- Keeps metal vapour off the unused pockets of a copper bar that slides out of an evaporator's head. One is needed at each end of the head.
- Datum: the head's flat outer face, on the bar's centre line.
- Bar: 28 wide, top at +10 mm; it reaches up to 79.6 mm out and slides within 0.2 mm sideways.
- Head face: opening 31 wide and 23 high, centred; solid metal above it up to +23.
- Screw heads on the face begin 17.5 mm to one side, between heights -5.5 and +1.5. A socket begins 22 mm to the other side.
- High vacuum, 230 °C bakes. Deposits are blasted off, so it comes away often.
- 80 a year.

Vapour falls on the bar from above and from the sides, so the shield is an upside-down channel. It is laser-cut from 0.8 mm stainless and folded, which suits 80 a year and stands blasting.

It is 80 mm long and just covers the bar at full reach. The top lies 1 mm over the bar. The 31.8 mm inside width leaves 1.9 mm on each side, and the 33.4 outside passes the screw heads by 0.8. The skirts hang to 3.5 mm below the centre line and taper over the last 25 mm.

A tab folds up against the head above the opening, with two holes for M3 screws, so two screws free it for cleaning. The skirts start 2.5 mm from the face, which lets the tab fold without tearing them. Inside bend radii equal the thickness.

The model, in FreeCAD:

```python
"""Shield. Its tab lies on the head's outer face at x = 0, and the channel runs out along x."""

import math

import FreeCAD as App
import Part
from FreeCAD import Vector

CLEAR = {3: 3.4, 4: 4.5, 5: 5.5, 6: 6.6}
SIDES = (-1, 1)
HEAD_TOP = 23
SHIELD_T, SHIELD_L, SHIELD_W, SHIELD_TOP, SHIELD_LO = 0.8, 80, 33.4, 11.8, -3.5
TAPER_L, TAPER_H = 25, 9  # the skirts taper toward the tip
TAB_W, TAB_LO, SHIELD_RELIEF, SHIELD_SCREWS = 35, 14, 2.5, [(s * 11, 18) for s in SIDES]

YZ = App.Rotation(Vector(1, 1, 1), 120)  # u along y, v along z
XZ = App.Rotation(Vector(1, 0, 0), 90)  # u along x, v along z


def outline(*corners):
    """A polygon face in XY; a corner's third number is its radius."""
    points = [Vector(c[0], c[1], 0) for c in corners]
    turns = []  # the points where each corner starts and ends, with the middle of its arc between
    for i, c in enumerate(corners):
        p = points[i]
        if len(c) < 3:
            turns.append([p])
            continue
        r = c[2]
        back = (points[i - 1] - p).normalize()
        ahead = (points[(i + 1) % len(points)] - p).normalize()
        half = back.getAngle(ahead) / 2
        start = p + back * (r / math.tan(half))
        middle = p + (back + ahead).normalize() * (r / math.sin(half) - r)
        end = p + ahead * (r / math.tan(half))
        turns.append([start, middle, end])
    edges = []
    for i, turn in enumerate(turns):
        edges.append(Part.LineSegment(turns[i - 1][-1], turn[0]).toShape())
        if len(turn) == 3:
            edges.append(Part.Arc(*turn).toShape())
    return Part.Face(Part.Wire(edges))


def channel(width, lo, top, t):
    """The section of a sheet that is folded down on both sides."""
    w = width / 2
    return outline((w, lo), (w, top, 2 * t), (-w, top, 2 * t), (-w, lo), (t - w, lo), (t - w, top - t, t), (w - t, top - t, t), (w - t, lo))


t = SHIELD_T
section = channel(SHIELD_W, SHIELD_LO, SHIELD_TOP, t)
section.Placement = App.Placement(Vector(SHIELD_RELIEF, 0, 0), YZ)
part = section.extrude(Vector(SHIELD_L - SHIELD_RELIEF, 0, 0))

taper = outline((SHIELD_L - TAPER_L, SHIELD_LO), (SHIELD_L, SHIELD_LO), (SHIELD_L, SHIELD_LO + TAPER_H))
taper.Placement = App.Placement(Vector(0, -SHIELD_W, 0), XZ)
part = part.cut(taper.extrude(Vector(0, 2 * SHIELD_W, 0)))

bend_w = SHIELD_W / 2 - 2 * t
bend = outline((0, TAB_LO), (0, SHIELD_TOP - t, 2 * t), (SHIELD_RELIEF, SHIELD_TOP - t), (SHIELD_RELIEF, SHIELD_TOP), (t, SHIELD_TOP, t), (t, TAB_LO))
bend.Placement = App.Placement(Vector(0, -bend_w, 0), XZ)
bend = bend.extrude(Vector(0, 2 * bend_w, 0))

tab = Part.makeBox(t, TAB_W, HEAD_TOP - TAB_LO, Vector(0, -TAB_W / 2, TAB_LO))
for y, z in SHIELD_SCREWS:
    tab = tab.cut(Part.makeCylinder(CLEAR[3] / 2, t, Vector(0, y, z), Vector(1, 0, 0)))

result = part.fuse(bend).fuse(tab).removeSplitter()
Part.show(result)
```
